To take the end float out of a worm shaft, a screw is wanted that presses on the outer ring of an angular-contact bearing, 10 × 26 × 8, whose inner ring is 15 across and turns flush with it. It works in an M25 × 1.5 thread, 8 long, that starts 2 mm from the bearing's face, and is locked from the side by a soft-tipped screw. It sets about 60 N of preload, then bears up to 1.33 kN from the worm; the place is damp, the outer end is open to a hand tool, and the yearly need is 100.

The adjuster may touch only the outer ring. Its inner end is therefore recessed 1 mm, which leaves a narrow ring from 21 to 23 across, well outside the turning inner ring. At full thrust that land carries 1,330 / 69 = 19 MPa.

It is 10 long: 2 to reach the bearing and 8 in the thread, so it ends flush when set. Two 3 mm holes, 16 apart and 4 deep, take a pin spanner. The torque is small, about 0.2 × 60 × 0.025 = 0.3 N m, so the spanner needs a feel for light loads.

303 stainless cuts cleanly and resists damp. Bore, recess and thread are turned in one chucking, which keeps the pressing face square to the thread. The bore is 10 mm.

The part in OpenSCAD (millimetres):

```openscad
// Worm adjuster. It bears on the bearing's outer ring alone. A pin spanner turns it in to 0.3 N m,
// which takes up the end float and sets about 60 N of preload.

$fn = 96;
eps = 0.01;

M25_FINE = [25, 1.5];
ADJUSTER_L = 10;
ADJUSTER_BORE = 10;
ADJUSTER_PIN_D = 3;
ADJUSTER_PINS = [[8, 0], [-8, 0]];

ADJUSTER_OUTSIDE = [[M25_FINE[0] / 2 - 1, 0], [M25_FINE[0] / 2, 1], [M25_FINE[0] / 2, ADJUSTER_L]];
ADJUSTER_RECESS = [[ADJUSTER_BORE / 2, 1], [9.5, 1], [10.5, 0]];

// Revolves [radius, z] points about Z.
module turned(profile) {
    rotate_extrude() polygon(profile);
}

// Drills down from z at each point.
module drill(points, z, d, depth) {
    for (p = points)
        translate([p[0], p[1], z - depth])
            cylinder(d = d, h = depth + eps);
}

difference() {
    turned(concat(ADJUSTER_OUTSIDE, [[ADJUSTER_BORE / 2, ADJUSTER_L]], ADJUSTER_RECESS));
    drill(ADJUSTER_PINS, ADJUSTER_L, ADJUSTER_PIN_D, 4);
}
```
